Where the tap switch's gland sits on a transformer's cover, 150 static seals a year must keep in mineral oil at -25 to 90 °C and up to 35 kPa. On the switch's axis, a steel boss has a recess 72 mm across and 5 mm deep, whose floor is a ledge round a 57 mm open well; the gland's 71.8 mm spigot enters the recess by 2 mm, and three M6 screws then close its flange metal to metal on the boss. The seal has to be replaceable from above once the gland is lifted off.

With the gland's flange down on the boss, 3 mm of height is left for the seal. It is cut from 4 mm nitrile sheet, so it is always squeezed by a quarter, however hard the screws are tightened. Nitrile withstands mineral oil, and a flat ring needs no mould.

The outside is 72 mm, the same as the recess. The recess centres the ring, and its wall backs the rubber against the oil pressure. The ring can therefore spread only inwards. Its 60 mm bore starts 1.5 mm back from the edge of the well, and beyond that edge the space is open. This leaves a sealing band 6 mm wide.

The oil lifts the gland with only 0.035 MPa x 4,070 mm² = 142 N, which three M6 screws hold easily. The ring has no screw holes, because the screws stand outside the recess.

The part in build123d (millimetres):

```python
"""Tap gasket."""

from math import cos, radians, sin
from build123d import *

GASKET = 3
SQUEEZE = 1
TAP_RECESS = 72
TAP_GASKET_BORE = 60


def polar(radius, angle):
    return radius * cos(radians(angle)), radius * sin(radians(angle))


def bolt_circle(circle, count=4, start=None):
    """Evenly spaced places, astride the x axis unless a first angle is given."""
    return [polar(circle / 2, (180 / count if start is None else start) + 360 * k / count) for k in range(count)]


def flange(thick, bore, size, corner=None, circle=0, hole=0, count=4, start=None, sunk=0):
    """A flange, gasket or blank: square with round corners, or round if corner is None."""
    with BuildPart() as part:
        with BuildSketch(Plane.XY.offset(-sunk)):
            RectangleRounded(size, size, corner) if corner else Circle(size / 2)
            if bore:
                Circle(bore / 2, mode=Mode.SUBTRACT)
            if hole:
                with Locations(*bolt_circle(circle, count, start)):
                    Circle(hole / 2, mode=Mode.SUBTRACT)
        extrude(amount=thick)
    return part.part


def gasket(gap, bore, size, inset=1, **face):
    """As cut: the faces that close on the gap squeeze it by a fifth to a quarter."""
    return flange(gap + SQUEEZE, bore, size - 2 * inset, sunk=SQUEEZE / 2, **face)


result = gasket(GASKET, TAP_GASKET_BORE, TAP_RECESS, inset=0)
```
